- Moves the ram of a wheel dresser: a hand lever turns an axle, and this gear on it drives a rack in the ram's underside.
- Rack: module 1.5, 20°, teeth pointing down, 56 mm wide. The ram travels 70 mm.
- Datum: the axle's axis, 45 mm below the tips of the rack's teeth. The gear's seat on the axle is 15.04 mm in diameter and 18 mm long, and ends at a shoulder of 15.95 mm.
- The gear turns in a well 28 mm wide and 108 mm long, centred on the axis. It is put in from below, before the axle.
- The lever should need no more than a quarter turn for the whole travel.
- Load: 30 N by hand, 191 mm from the axis, or 5.7 N m.
- Used for a few strokes at each dressing, near coolant and grit. The diamond's height is set elsewhere.
- One per machine, 200 a year.

The axis lies 45 mm below the rack's tips. With 1.5 mm of tooth above the pitch line, the pitch radius is 46.5 mm, which makes 62 teeth of module 1.5. The full travel then takes 70/46.5 rad = 86° of lever, within the quarter turn. Across the tips the gear measures 96 mm, so it passes up through the well with 6 mm to spare at each end.

The face is 18 mm wide, as long as the seat, and leaves 5 mm to each side of the well. The teeth see 5.7 N m/0.0465 m = 123 N. That gives 123/(18 x 1.5 x 0.42) = 11 MPa in bending, so plain C45 will do without hardening.

The bore is 15 mm and is pressed onto the 15.04 mm seat up to its shoulder. It needs no key. The blank is turned from bar, and a standard hob cuts the teeth. They are 0.15 mm thin, so the mesh can't bind; this play doesn't alter the diamond's height.

The model, in CadQuery:

```python
"""Dresser pinion."""

import math
import cadquery as cq


def polar(r, degrees):
    return r * math.cos(math.radians(degrees)), r * math.sin(math.radians(degrees))


DRESSER_M = 1.5
DRESSER_TEETH = 62
DRESSER_FACE = 18
DRESSER_SEAT = 15


def gear(module, teeth, backlash, face):
    """A 20 degree involute gear with a gap on +x, its face centred on the XY plane."""
    pitch = module * teeth / 2
    base, root, tip = pitch * math.cos(math.radians(20)), pitch - 1.25 * module, pitch + module

    def roll(r):
        angle = math.acos(base / r)
        return math.tan(angle) - angle

    def flank(k, side, r):
        half = (math.pi * module / 2 - backlash) / (2 * pitch) + roll(pitch) - roll(r)
        return polar(r, 360 * (k + 0.5) / teeth + side * math.degrees(half))

    outline = cq.Workplane("XY").workplane(offset=-face / 2).moveTo(*flank(0, -1, root))
    for k in range(teeth):
        outline = (
            outline
            .threePointArc(flank(k, -1, pitch), flank(k, -1, tip))
            .threePointArc(flank(k, 0, tip), flank(k, 1, tip))
            .threePointArc(flank(k, 1, pitch), flank(k, 1, root))
            .threePointArc(flank(k + 0.5, 0, root), flank(k + 1, -1, root))
        )
    return outline.close().extrude(face)


pinion = (
    gear(DRESSER_M, DRESSER_TEETH, 0.15, DRESSER_FACE)
    .faces(">Z")
    .workplane(origin=(0, 0, 0))
    .hole(DRESSER_SEAT)
)

result = pinion
```
